We need a seal for the two seams where an end cap meets a band of the weighing housing. All sizes are about the housing's centre.

The cap is 55 x 59 mm outside, with its corners cut by 3 mm and rounded to R2. A spigot of 51.9 x 55.9 mm, R4.5, passes through the middle of the seam. The band opposite is 56 x 60 mm outside, and a 0.5 mm chamfer at the seam leaves it a face of 55 x 59 mm. When the metal parts seat, the seam is 0.8 mm high all round, and they allow no further closing.

The housing is wiped down beside open food and should meet IP54. The seal shows from outside and should end flush with the cap. Twenty a year.

The metal sets the seam at 0.8 mm, so the sheet's thickness sets the squeeze. A 1 mm sheet is compressed by a fifth, however hard the screws are tightened.

I use food-grade silicone, Shore 40A, because it is soft enough to follow milled faces. The outline runs 0.3 mm inside the cap's all round, cut corners included, and measures 54.4 x 58.4 mm. The window is 52 x 56 mm, R4.5, and clears the spigot by 0.05 mm a side. The spigot therefore locates the gasket during assembly. What remains is a strip 1.2 mm wide along the sides.

The 0.3 mm is room for the strip to spread. Silicone keeps its volume, so a strip cut flush with the cap would spread from 1.5 to 1.88 mm as it is squeezed from 1 to 0.8 mm. The spigot leaves it only 0.05 mm inward, and it would stand about 0.3 mm proud of the cap, where food can collect. The 1.2 mm strip spreads to 1.5 mm, and ends within 0.1 mm of flush, at the corners too.

A flat ring needs no mould at twenty a year. It is laser-cut from sheet and washed.

CAD program (CadQuery, mm):

```python
"""Cap gasket."""

import cadquery as cq

CORNER = 3
CORNER_R = 2
CAP_X, CAP_Y = 55, 59
GASKET_T = 1
INSET = 0.3  # from the cap's outline; the strip spreads into it when squeezed
REBATE_X = 52
REBATE_Y = 56
REBATE_R = 4.5

# Parallel to the cap's outline, at the cut corners too
outside = (
    cq.Workplane("XY")
    .rect(CAP_X - 2 * INSET, CAP_Y - 2 * INSET)
    .extrude(GASKET_T)
    .edges("|Z")
    .chamfer(CORNER - (2 - 2 ** 0.5) * INSET)
    .edges("|Z")
    .fillet(CORNER_R - INSET)
)

rebate = (
    cq.Workplane("XY")
    .rect(REBATE_X, REBATE_Y)
    .extrude(GASKET_T)
    .edges("|Z")
    .fillet(REBATE_R)
)

gasket = outside.cut(rebate)

result = gasket
```
